- Locates a gripper's housing on its cover each time the two are joined.
- Seats: 5 H7, 2.1 mm deep, facing each other in both pieces. There are two pairs, 32 mm apart in one direction and 18 mm in the other.
- The hole pitch of each piece may be off by up to 0.02 mm, and both sleeves must still enter.
- An M3 mounting screw runs through the middle of each sleeve.
- The two faces must close fully; the sleeves must not hold them apart.
- Both pieces are aluminium, and are taken apart for service.
- 3,000 a year, two in each gripper.

Two tight sleeves would jam on the smallest pitch error. With one pitch 0.02 mm long and the other 0.02 mm short, each sleeve needs 0.02 mm of play in its seats. 5 f7 would not ensure that: a 4.990 mm sleeve in a 5.000 mm seat has only 0.01 mm of play, which takes up half the error, and the cover can jam. So the fit is 5 e7, 4.968 to 4.980 mm, which always leaves at least 0.02 mm. The play is at most 0.044 mm, in a 5.012 mm seat, which still locates the pieces closely. The model has the middle size, 4.974 mm.

The seats add up to 4.2 mm of depth. A length of 4 mm leaves 0.2 mm free, so the faces meet first. Outer chamfers of 0.3 mm help the sleeve into its seats without shaving the aluminium.

The bore is 3.2 mm, which clears the M3 screw and leaves a wall of 0.89 mm. I turn the sleeve from 100Cr6, harden it and grind the outside centreless; that holds the fit and resists wear over repeated service.

CAD program (CadQuery, mm):

```python
"""Centring sleeve."""

import cadquery as cq

lead_in = 0.3
mount_clear = 3.2
sleeve_d, sleeve_length = 4.974, 4  # middle of 5 e7, so that two sleeves always take up 0.02 of pitch in each piece

# Centring sleeve between housing and cover
result = (
    cq.Workplane("XY")
    .circle(sleeve_d / 2)
    .extrude(sleeve_length)
    .edges("%CIRCLE")
    .chamfer(lead_in)
    .faces(">Z")
    .workplane()
    .hole(mount_clear)
)
```
